This hub carries the code disc of an optical encoder on the rear end of a motor shaft. All lengths are from the shaft's shoulder, plus toward the shaft's end.

- Shaft: 7.98 mm across behind a 10 mm shoulder, with a flat 3.5 mm from the axis that runs from 1.2 mm to the shaft's end at 5.9 mm. The shoulder's edge and the shaft's end each have a 0.3 mm chamfer.
- Code disc: 42 mm outside, 12 mm bore, 0.5 mm thick. Its front face must lie at 0.7 mm, to keep its gap to a fixed reader without setting.
- The track is at radius 18 mm and may lean no more than 0.1 mm either way there.
- The reader looks at the disc's front, so nothing else may cover that face beyond radius 10.
- A cover closes the space at 8.3 mm.
- 1,000 rpm, about 90 °C.
- 20,000 a year.

The disc's gap follows from one length, so the hub stops on the shaft's shoulder and the disc on the hub. A pilot 1.2 mm long and 11.96 across passes through the 0.5 mm disc and meets the shoulder, which puts the disc's front at 0.7 mm.

It is turned from aluminium 6061-T6. Bore, pilot and disc face are cut in one chucking, so the disc runs true to the bore. The 8 mm bore has 0.02 mm of play over a bearing length of 5.3 mm between the chamfers, which lets the track lean 0.02 / 5.3 x 18 = 0.07 mm at most.

Behind the disc the hub is 18 mm across, which gives a ring 3 mm wide to glue the disc to. It is 5 mm long, and ends at 6.2 mm, inside the cover. An M3 hole at mid-length takes a set screw onto the flat. A screw 5 mm long ends at radius 8.5, below the rim.

The model, in OpenSCAD:

```openscad
// Disc hub. Z runs toward the shaft's end; z = 0 is the face that the disc sits on, 1.2 mm from the shaft's shoulder.

$fn = 96;

EDGE = 0.3;
STUB_D = 8;
STUB_PLAY = 0.02;
HUB_D = 18;
HUB_L = 5;
HUB_PILOT_D = 12;
HUB_PILOT_L = 1.2;
SET_SCREW = 3;

pilot = HUB_PILOT_D / 2 - STUB_PLAY;

module hub() {
    difference() {
        rotate_extrude()
            polygon([
                [STUB_D / 2 + EDGE, -HUB_PILOT_L],
                [pilot - EDGE, -HUB_PILOT_L],
                [pilot, EDGE - HUB_PILOT_L],
                [pilot, 0],
                [HUB_D / 2, 0],
                [HUB_D / 2, HUB_L - EDGE],
                [HUB_D / 2 - EDGE, HUB_L],
                [STUB_D / 2, HUB_L],
                [STUB_D / 2, EDGE - HUB_PILOT_L]
            ]);
        translate([0, 0, HUB_L / 2])
            rotate([0, 90, 0])
                cylinder(d = SET_SCREW, h = HUB_D);
    }
}

hub();
```
